Behind each wing of a folding space radar, a leg joins a panel to the peak of a truss; two of this form are needed a year. Both its pivots are parallel. Take the foot's pivot as origin and its axis as Z: the upper pivot lies 1,097 mm away along X, and there the leg must sit 265 mm lower along Z. At each pivot it has 25 mm of room along the pin, between a neighbouring part and a screw head or another leg. Each pivot takes a bonded bush, 12 mm across and 24 mm long. The leg carries about 100 N in orbit, in vacuum, and has to be light.

A straight tube between the two points would meet the pins askew and would not fit in 25 mm. The ends have to stand square to their pins, so the offset goes into the middle. The tube leaves the foot straight, turns at 110 mm to slant by about 16°, and turns back 90 mm before the upper pivot. Both bends have a 100 mm radius.

One bent tube of 6061-T6 does this without joints or end fittings. At 24 mm across it leaves 1 mm of the room free. With a 2 mm wall it barely notices the load: the bends stand up to 26 mm off the line between the pins, and 100 N there gives about 4 MPa.

The 12 mm holes for the bushes are drilled after bending, so that they are parallel. The tube runs 16 mm past each, and its open ends let the air out during launch.

The model, in build123d:

```python
"""Inner high leg."""

from math import hypot
from build123d import *

BUSH_D = 12
PANEL = 2000
MID_RIB, LEG_PIVOT_N = (860, 45, 20), 28
APEX_U, APEX_N, LEG_D, LEG_WALL, LEG_BEND = 130, 480, 24, 2, 100
LEG_FOOT_STRAIGHT, LEG_APEX_STRAIGHT = 110, {"inner": 90, "outer": 150}
LEG_SPAN = hypot(PANEL / 2, APEX_N - LEG_PIVOT_N)
LEG_FOOT_U, LEG_APEX_U = MID_RIB[0] / 2 + LEG_D / 2 + 0.5, {"inner": 47.5, "outer": 22.5}
FROM_TOP = (Align.CENTER, Align.CENTER, Align.MAX)


def bore(place, d, depth):
    """A hole that goes down from the place's XY plane."""
    with Locations(place):
        Cylinder(d / 2, depth, align=FROM_TOP, mode=Mode.SUBTRACT)


def bent_tube(points, d, wall, radius):
    with BuildLine() as path:
        FilletPolyline(*points, radius=radius)
    with BuildSketch(Plane(points[0], z_dir=Vector(points[1]) - Vector(points[0]))) as section:
        Circle(d / 2)
        Circle(d / 2 - wall, mode=Mode.SUBTRACT)
    sweep(section.sketch, path.wire())


def leg_line(which, way):
    """Corners of a leg's centre line, from its foot to the apex; both pins lie along Z."""
    shift = APEX_U + way * (LEG_APEX_U[which] - LEG_FOOT_U)
    return [Vector(-16, 0, 0), Vector(LEG_FOOT_STRAIGHT, 0, 0), Vector(LEG_SPAN - LEG_APEX_STRAIGHT[which], 0, shift), Vector(LEG_SPAN + 16, 0, shift)]


which = "inner"
way = 1

line = leg_line(which, way)
with BuildPart() as part:
    bent_tube(line, LEG_D, LEG_WALL, LEG_BEND)
    for x, z in ((0, 0), (LEG_SPAN, line[-1].Z)):
        bore(Pos(x, 0, z + LEG_D), BUSH_D, 2 * LEG_D)

result = part.part
```
